A stepper motor drives a belt pulley inside an aluminium post, and its shaft ends in a bearing on the post's far side. The motor can't sit directly on the post, because its pilot has nowhere to go. Design the piece between them; the motor's axis is the datum.

- Motor: 56 mm square, with a pilot of 38.05 mm standing 1.5 mm proud. Its flange is 5 mm thick, with four holes on a 47.14 mm square. The shaft is 50 mm long from the mounting face.
- Post: 40 mm thick, flat, with M4 threads 8.5 mm deep on the same square.
- The far bearing ends 1.1 mm beyond the post, and the shaft must fill it.
- Torque 1.2 N m; motor mass about 1 kg.
- 400 a year.

Only the thickness is really open. The shaft must pass through 40 mm of post and 1.1 mm of bearing, so at most 50 - 41.1 = 8.9 mm is left. At 8 mm the shaft ends 0.9 mm past the bearing. A standard M4 × 20 screw then has 20 - 5 - 8 = 7 mm in the post. Below 6.5 mm the same screw would reach the bottom of its hole before it clamped.

The bore is 38.1 mm and goes right through, so it takes the pilot and centres the piece on the motor. The outline matches the motor's 56 mm square, with 4 mm corners. Four 4.5 mm holes let the motor's screws hold both.

The torque puts only 1.2 / (4 × 0.033) = 9 N on each screw. Strength doesn't decide the material. It is milled from 6061 plate, which gives two parallel faces and carries the motor's heat into the post.

CAD program (OpenSCAD, mm):

```openscad
// Motor spacer.

$fn = 96;

CLEAR_4 = 4.5;  // clearance hole
LEAD_IN = 0.4;
Y_MOTOR = 56;
Y_MOTOR_HOLES = 47.14;
Y_SPACER_T = 8;

PILOT_D = 38.1;  // NEMA 23 pilot
CORNER_R = 4;
SIDES = [-1, 1];
eps = 0.01;

// A through bore along z with a 45 degree lead-in at the top.
module seat(d, depth) {
    translate([0, 0, -eps])
        cylinder(d = d, h = depth + 2 * eps);
    translate([0, 0, depth - LEAD_IN])
        cylinder(r1 = d / 2, r2 = d / 2 + LEAD_IN + eps, h = LEAD_IN + eps);
}

module spacer() {
    difference() {
        linear_extrude(Y_SPACER_T)
            offset(r = CORNER_R)
                square(Y_MOTOR - 2 * CORNER_R, center = true);

        seat(PILOT_D, Y_SPACER_T);

        for (a = SIDES, b = SIDES)
            translate([a * Y_MOTOR_HOLES / 2, b * Y_MOTOR_HOLES / 2, -eps])
                cylinder(d = CLEAR_4, h = Y_SPACER_T + 2 * eps);
    }
}

spacer();
```
